We need 120,000 a year of a small propeller that turns anticlockwise seen from above and lifts a 24 g indoor quadcopter, four rotors to a craft, with about 0.12 N wanted from each at full throttle. It goes on a plain 0.8 mm motor shaft that stands 4.5 mm above the motor's face, round which is a nose 2.2 mm across and 0.5 mm high. Measured from that face, fixed struts reach up to 0 mm, and the duct has a 15.95 mm inner radius that begins to flare at 2.2 mm and ends in a lip at 5.85 mm, above which no blade should show. The motor gives 1.1 mN m at 36,000 rpm, and the propeller has to stay on through crashes and still come off with a tool.

At 36,000 rpm a blade of about 0.05 g pulls outward with some 6 N. The root has about 4 mm², so the stress is only 1.5 MPa, and moulded PA6 carries it and is tough in a crash.

There are four blades on a 30.8 mm circle, which leaves nearly 0.6 mm to the duct. Their angle falls from about 41 degrees near the hub to 24 at the tip. They are about 0.6 mm thick with blunt 0.35 mm edges, so that nylon fills them and the mould can part along a land.

The hub is a 6.5 mm ogive, cored out from below to a 0.8 mm wall round a 2.3 mm boss. The 0.8 mm bore has three flats at 0.75 mm that crush onto the shaft; their grip is to be tested. The shaft bottoms in the bore and keeps the boss 0.3 mm off the motor's nose. The hub's rim stays 0.6 mm above the motor's face, where a thin lever fits.

The model, in CadQuery:

```python
"""Propeller CCW. z = 0 is the hub's lower rim, 0.6 above the motor's face; HUB_Z and MOTOR_Z are the heights of that rim and that face in the craft."""

import cadquery as cq

SEAT_Z = 1.6
PROP_D, BLADES, HUB_D, HUB_Z, HUB_HEIGHT, HUB_STRAIGHT = 30.8, 4, 6.5, 17.8, 10.2, 5.0
HUB_WALL, HUB_BOSS_D, HUB_TIP_D = 0.8, 2.3, 0.9
PROP_BORE = 0.8
PROP_LANDS = 0.75
BOSS_LIFT = 0.2
BLADE_EDGE, BLADE_SHOULDERS = 0.35, ((0.12, 0.9), (0.88, 0.95))  # blades 0.6 thick with blunt edges, so that nylon fills them
BLADE_ROWS = [
    (2.0, -1.6, 0.45, 2.0, 4.7, 0.7, 0.3),
    (3.8, -1.8, 0.5, 3.2, 4.8, 0.7, 0.45),
    (6.0, -1.9, 0.6, 3.9, 4.6, 0.65, 0.5),
    (8.5, -1.9, 0.8, 3.8, 4.2, 0.6, 0.45),
    (11.0, -1.9, 1.0, 3.2, 3.7, 0.6, 0.35),
    (13.5, -1.85, 1.2, 2.4, 3.2, 0.6, 0.25),
    (16.0, -1.8, 1.4, 1.5, 2.8, 0.6, 0.15),
]
MOTOR_L = 15
CAP_PROUD = 0.6
MOTOR_Z = SEAT_Z + CAP_PROUD + MOTOR_L
SHAFT_OUT = 4.5


def turned(points):
    """A body of revolution about z from its (radius, height) corners."""
    return cq.Workplane("XZ").polyline(points).close().revolve(360, (0, 0, 0), (0, 1, 0))


def camber_point(tail, nose, camber, share=0.5, above=0.0):
    """The point that far above the mean line, at a share of the chord from the tail."""
    tail, chord = cq.Vector(*tail), cq.Vector(*nose) - cq.Vector(*tail)
    return tail + chord * share + cq.Vector(-chord.y, chord.x).normalized() * (4 * camber * share * (1 - share) + above)


def aerofoil(r, tail, nose, edge, thickness, camber, shoulders=()):
    """A section with a small upright land at each edge, for the mould's parting. shoulders: (share of the chord, of the thickness)."""
    stations = sorted([(0.5, 1), *shoulders])
    back, belly = ([camber_point(tail, nose, camber, share, side * full * thickness / 2) for share, full in stations] for side in (1, -1))
    tail, nose, land = cq.Vector(*tail), cq.Vector(*nose), cq.Vector(0, edge / 2)
    return (
        cq.Workplane("YZ", origin=(r, 0, 0))
        .spline([tail + land, *back, nose + land])
        .lineTo(nose.x, nose.y - edge / 2)
        .spline([*belly[::-1], tail - land], includeCurrent=True)
        .close()
        .val()
    )


def hub_body(radius, height, tip):
    """An ogive on a short cylinder."""
    return (
        cq.Workplane("XZ")
        .moveTo(0, 0)
        .lineTo(radius, 0)
        .lineTo(radius, HUB_STRAIGHT)
        .spline([(tip, height)], tangents=[(-0.02, 1), (-1, 0.7)], includeCurrent=True)
        .lineTo(0, height)
        .close()
        .revolve(360, (0, 0, 0), (0, 1, 0))
    )


def make_propeller_ccw():
    sections = [aerofoil(r, (ty, tz), (ly, lz), BLADE_EDGE, thick, camber, BLADE_SHOULDERS) for r, ty, tz, ly, lz, thick, camber in BLADE_ROWS]
    blade = cq.Workplane(obj=cq.Solid.makeLoft(sections)).intersect(cq.Workplane("XY").circle(PROP_D / 2).extrude(HUB_HEIGHT))
    room, boss, deep = HUB_D / 2 - HUB_WALL, HUB_BOSS_D / 2, HUB_HEIGHT - 2.6
    propeller = hub_body(HUB_D / 2, HUB_HEIGHT, HUB_TIP_D / 2).rotate((0, 0, 0), (0, 0, 1), 60)
    for i in range(BLADES):
        propeller = propeller.union(blade.rotate((0, 0, 0), (0, 0, 1), i * 360 / BLADES))
    # The hub is cored out from below round the boss
    propeller = propeller.cut(turned([(0, 0), (room, 0), (room - 0.08, HUB_STRAIGHT + 0.6), (boss + 0.6, deep), (boss + 0.1, deep), (boss, BOSS_LIFT), (0, BOSS_LIFT)]))
    # The shaft bottoms in the bore, which keeps the boss 0.3 off the motor's nose
    depth = MOTOR_Z + SHAFT_OUT - HUB_Z - BOSS_LIFT
    lands = cq.Workplane("XY", origin=(0, 0, BOSS_LIFT)).polygon(3, 2 * PROP_LANDS).extrude(depth)
    bore = cq.Workplane("XY", origin=(0, 0, BOSS_LIFT)).circle(PROP_BORE / 2).extrude(depth).intersect(lands)
    lead_in = turned([(0, BOSS_LIFT), (PROP_BORE / 2 + 0.2, BOSS_LIFT), (PROP_LANDS / 2 - 0.05, BOSS_LIFT + 0.45), (0, BOSS_LIFT + 0.45)])
    return propeller.cut(bore).cut(lead_in)


result = make_propeller_ccw()
```
